The part turns a screw's rotation into the opening and closing of a robot's two gripper fingers. Datum: the wrist spindle's front face; forward is positive, in mm.

- Screw: M8, stainless, threaded from −32 to 0. It turns but doesn't move along.
- Spindle: a 12 bore guides the part from −41 to −0.5. An O-ring from −0.5 to 2 seals on it, against mud and water.
- Cross pin: 5.97 diameter, moves both fingers. Its centre travels from 19.7 (shut) to 33.6 (open), and it can't turn about the spindle's axis.
- Finger plates: two on each side of the part, the inner ones 7.6 apart, reaching back to 12 when shut.
- Force: 1,600 N in normal use, 2,000 N at the stops, push and pull.
- The grip must hold without power. Greased thread; 50 a year.

Nut and rod can be one piece if the material runs well on a stainless thread, so I make it from phosphor bronze. It is turned to 11.95 for the 12 bore and is 53 long.

The M8 thread is 28 deep. Shut, 25 mm are engaged; fully open, about 11. There 2,000 N press on the flanks with about 15 MPa. The thread's shallow lead locks itself, so the grip holds without power.

The front end is milled to a tongue 7 thick, which leaves 0.3 to each inner finger plate. The round part reaches far enough forward for the O-ring to stay on it when the rod is drawn right back.

A reamed 6 hole takes the cross pin. The section beside it is the weakest: 2,000 N over about 37 mm² is 55 MPa. The pin bears with 2,000 / (6 × 7) = 48 MPa. Beyond the hole 4 mm of bronze remain, and those take the pull when the fingers close.

The part in OpenSCAD (millimetres):

```openscad
// Pull rod, along z with forward up. The spindle's front face lies at z = 245, and the rod is drawn 1.3 ahead of shut.

$fn = 96;
eps = 0.01;

lead = 0.5;  // lead-in chamfer

screw_d = 8;
pivot_d = 6;
pin_z = 266;
rod_top = 220;
tongue_start = 255.5;
tongue_half = 3.5;
rod_d = 11.95;
rod_end = pin_z + 7;

pull_rod_profile = [
    [screw_d / 2, rod_top + lead],
    [screw_d / 2 + lead, rod_top],
    [rod_d / 2 - lead, rod_top],
    [rod_d / 2, rod_top + lead],
    [rod_d / 2, rod_end - lead],
    [rod_d / 2 - lead, rod_end],
    [0, rod_end],
    [0, 252],
    [6.8 / 2, 252],
    [6.8 / 2, 248],
    [screw_d / 2, 248]
];

difference() {
    rotate_extrude()
        polygon(pull_rod_profile);

    // Flats of the tongue
    for (side = [0, 1])
        mirror([0, side, 0])
            translate([-7, tongue_half, tongue_start])
                cube([14, 7 - tongue_half, rod_end - tongue_start + eps]);

    // Pivot hole
    translate([0, 0, pin_z])
        rotate([90, 0, 0])
            cylinder(d = pivot_d, h = 2 * (tongue_half + eps), center = true);
}
```
